- Houses two gears that grip 1.75 mm filament and push it down into a hot end.
- Datum: the filament's axis (x = y = 0) and the mounting face below (z = 0). M3 screws come up through that face at x = ±15.5, y = 7.
- Drive gear: axis along y at x = 4.25, z = 7.6, far end in a flanged 5 × 8 × 2.5 bearing. The idler gear mirrors it, in a lever 16.3 deep that swings 4° on a 3 mm pin at x = -8.5, z = 31. The lever's neck, 7 wide, leaves through the top toward x = -10.5, z = 42.5, where a thumb tab opens it.
- A spring on the line y = 3, z = 16.4 pushes the lever from -x with 50 N, adjustably.
- On the -y side, 5 off on spacers, a plate carries the motor and the drive gear's other bearing. M3 screws at (16.8, 36.1) and (-16.8, 7.9); the two bearings must line up.
- A wall stands at y = 13.6. A 4 mm guide tube enters from above, held by a 6.5 mm press-in collet.
- Soft filament must not buckle on its way in. 1,500 a year.

Gear axis, lever pin and motor plate must agree, so one set-up should make all their seats. I mill the body from 6061, 40 wide and 20 deep, with a pocket open toward the motor.

The pocket is 16.7 deep and leaves a 3.3 floor, which holds the drive gear's bearing and the pivot pin. Its walls follow the lever shut and opened by 4°, and so are the lever's stops. Two 2.5 mm dowels, 4.2 deep in the open face, line up the motor plate's bearing with the one in the floor.

The guide tube goes 13 mm down. From there a 2 mm hole leads the filament to within 4 mm of the gears' nip and takes it up again just below, so a soft filament has little room to buckle.

An M6 thread through the side wall takes a set screw behind the spring. Levers of 14.6 and 23.4 mm turn its 50 N into 31 N on the filament.

The part in CadQuery (millimetres):

```python
"""Extruder body. The origin lies on the filament's axis, 28 above the mounting face: add 28 to a z here for the brief's z."""

import math
import cadquery as cq

PITCH = {2: 0.4, 2.5: 0.45, 3: 0.5, 4: 0.7, 5: 0.8, 6: 1}
TAP_DRILL = {2: 1.6, 2.5: 2.05, 3: 2.5, 4: 3.3, 5: 4.2, 6: 5}
TIGHT = 0.02  # N7: seats that grip a bearing's ring are so much smaller, small ones half as much
FOOT_Z = (-34, -28)
FILAMENT_WAY = 2
EXTRUDER_W, EXTRUDER_Y, EXTRUDER_TOP, EXTRUDER_FLOOR, EXTRUDER_SCREWS = 40, (-7, 13), 8.5, 9.7, [(-15.5, 7), (15.5, 7)]
MODULE = 0.5
PINION_TEETH = 10
WHEEL_TEETH = 50
GRIP_TEETH = 17
PANCAKE_Z = -6
PANCAKE_EARS = 43.85
PANCAKE_TURN = 40
GEAR_X = MODULE * GRIP_TEETH / 2
GEAR_Z = PANCAKE_Z - math.sqrt((MODULE * (PINION_TEETH + WHEEL_TEETH) / 2) ** 2 - GEAR_X**2)
EARS = [(s * PANCAKE_EARS / 2 * math.cos(math.radians(PANCAKE_TURN)), PANCAKE_Z + s * PANCAKE_EARS / 2 * math.sin(math.radians(PANCAKE_TURN))) for s in (1, -1)]
GEAR_ROOM = 5.6
SMALL_BEARING = (5, 8, 2.5)
PIVOT = (-8.5, 3)
PIN_D = 3
LEVER_OPEN = 4
LEVER_LOBES = [(PIVOT, 3.5), ((-8.5, -14), 3.5), ((-GEAR_X, GEAR_Z), 3.2)]
LEVER_ROOM = [(PIVOT, 3.9), ((-8, -7), 5)]
LEVER_KNEE = (-10.5, 14.5)
DOWELS = [(12.5, -3), (-16.3, -14.3)]
DOWEL_D = 2.5
DOWEL_IN = 4.2
SPRING_AT = (3, -11.6)
COLLET_D, COLLET_L, TUBE_D, TUBE_DEPTH = 6.5, 5, 4, 13  # for PTFE tube, 4 outside

# XZ looks along -y, so negative depths go into the part from the front and from the pocket's floor
FRONT = cq.Workplane("XZ", origin=(0, EXTRUDER_Y[0], 0))
FLOOR = cq.Workplane("XZ", origin=(0, EXTRUDER_FLOOR, 0))
FOOT = cq.Workplane("XY", origin=(0, 0, FOOT_Z[1]))
TOP = cq.Workplane("XY", origin=(0, 0, EXTRUDER_TOP))
SIDE = cq.Workplane("YZ", origin=(-EXTRUDER_W / 2, 0, 0))
POCKET_DEPTH = EXTRUDER_FLOOR - EXTRUDER_Y[0]


def lobes(circles):
    """The taut outline round circles ((x, z), r) that are listed anticlockwise, as deep as the pocket."""
    def on(circle, angle):
        (x, z), r = circle
        return x + r * math.cos(angle), z + r * math.sin(angle)

    # the direction from the centres to the points where each straight flank touches
    flanks = [math.atan2(b[1] - a[1], b[0] - a[0]) - math.acos((ra - rb) / math.dist(a, b))
              for (a, ra), (b, rb) in zip(circles, circles[1:] + circles[:1])]
    outline = FRONT.moveTo(*on(circles[-1], flanks[-1]))
    for i, circle in enumerate(circles):
        start, end = flanks[i - 1], flanks[i]
        middle = start + (end - start) % (2 * math.pi) / 2
        outline = outline.lineTo(*on(circle, start)).threePointArc(on(circle, middle), on(circle, end))
    return outline.close().extrude(-POCKET_DEPTH)


def tapped(part, face, points, size, length, way):
    """Cuts blind threaded holes, way being the sign of their depth on the face's workplane."""
    return (
        part.copyWorkplane(face)
        .pushPoints(points).circle(size / 2).cutBlind(way * length)
        .copyWorkplane(face)
        .pushPoints(points).circle(TAP_DRILL[size] / 2).cutBlind(way * (length + 2 * PITCH[size]))
    )


def extruder_outline():
    half, ear_top = EXTRUDER_W / 2, EARS[0][1] + 3.5
    return (
        FRONT.polyline([(-half, FOOT_Z[1]), (half, FOOT_Z[1]), (half, ear_top), (EARS[0][0] - 3.5, ear_top), (5, EXTRUDER_TOP), (-half, EXTRUDER_TOP)])
        .close()
        .extrude(EXTRUDER_Y[0] - EXTRUDER_Y[1])
        .edges("|Y").filter(lambda e: e.Center().z > 0 and abs(e.Center().x - 5) > 0.01).fillet(3)
        .edges("|Y").filter(lambda e: abs(e.Center().x - 5) < 0.01).fillet(5.2)
    )


def extruder_pocket():
    """Room for both gears and for the lever, whose flanks stop on its walls, shut and open, far from the pivot."""
    lever = (
        lobes(LEVER_LOBES)
        .union(lobes([LEVER_ROOM[0], (LEVER_KNEE, LEVER_ROOM[0][1])]))
        .union(FRONT.center(-GEAR_X, GEAR_Z).circle(GEAR_ROOM).extrude(-POCKET_DEPTH))
    )
    opened = lever.rotate((PIVOT[0], 0, PIVOT[1]), (PIVOT[0], -1, PIVOT[1]), -LEVER_OPEN)
    gear = FRONT.center(GEAR_X, GEAR_Z).circle(GEAR_ROOM).extrude(-POCKET_DEPTH)
    return lever.union(opened).union(gear).union(lobes(LEVER_ROOM))


body = extruder_outline().cut(extruder_pocket())

# seats of the bearing, the lever's pin and the dowels
body = (
    body.copyWorkplane(FLOOR)
    .pushPoints([(GEAR_X, GEAR_Z)]).circle((SMALL_BEARING[1] - TIGHT / 2) / 2).cutBlind(EXTRUDER_FLOOR - EXTRUDER_Y[1])
    .copyWorkplane(FLOOR)
    .pushPoints([PIVOT]).circle((PIN_D - 0.02) / 2).cutBlind(EXTRUDER_FLOOR - EXTRUDER_Y[1])
    .copyWorkplane(FRONT)
    .pushPoints(DOWELS).circle((DOWEL_D - 0.02) / 2).cutBlind(-DOWEL_IN)
)

# threads for the motor, the mounting screws and the spring's screw
body = tapped(body, FRONT, EARS, 3, 7, -1)
body = tapped(body, FOOT, EXTRUDER_SCREWS, 3, 7, 1)
body = body.copyWorkplane(SIDE).pushPoints([SPRING_AT]).circle(6 / 2).cutBlind(8.5)

# the filament's way, with the collet and the tube above
body = (
    body.copyWorkplane(FOOT)
    .circle(FILAMENT_WAY / 2).cutBlind(GEAR_Z - FOOT_Z[1])
    .copyWorkplane(TOP)
    .circle(COLLET_D / 2).cutBlind(-(COLLET_L + 0.5))
    .copyWorkplane(TOP)
    .circle((TUBE_D + 0.1) / 2).cutBlind(-TUBE_DEPTH)
    .copyWorkplane(TOP.workplane(offset=-TUBE_DEPTH))
    .circle(FILAMENT_WAY / 2).cutBlind(GEAR_Z - (EXTRUDER_TOP - TUBE_DEPTH))
)
for depth, wide, narrow in ((COLLET_L + 0.5, COLLET_D - 0.2, TUBE_D), (TUBE_DEPTH, TUBE_D, FILAMENT_WAY - 0.1)):  # the drills' points lead tube and filament in
    body = body.cut(cq.Workplane(obj=cq.Solid.makeCone(wide / 2, narrow / 2, 0.3 * (wide - narrow), cq.Vector(0, 0, EXTRUDER_TOP - depth), cq.Vector(0, 0, -1))))

result = body
```
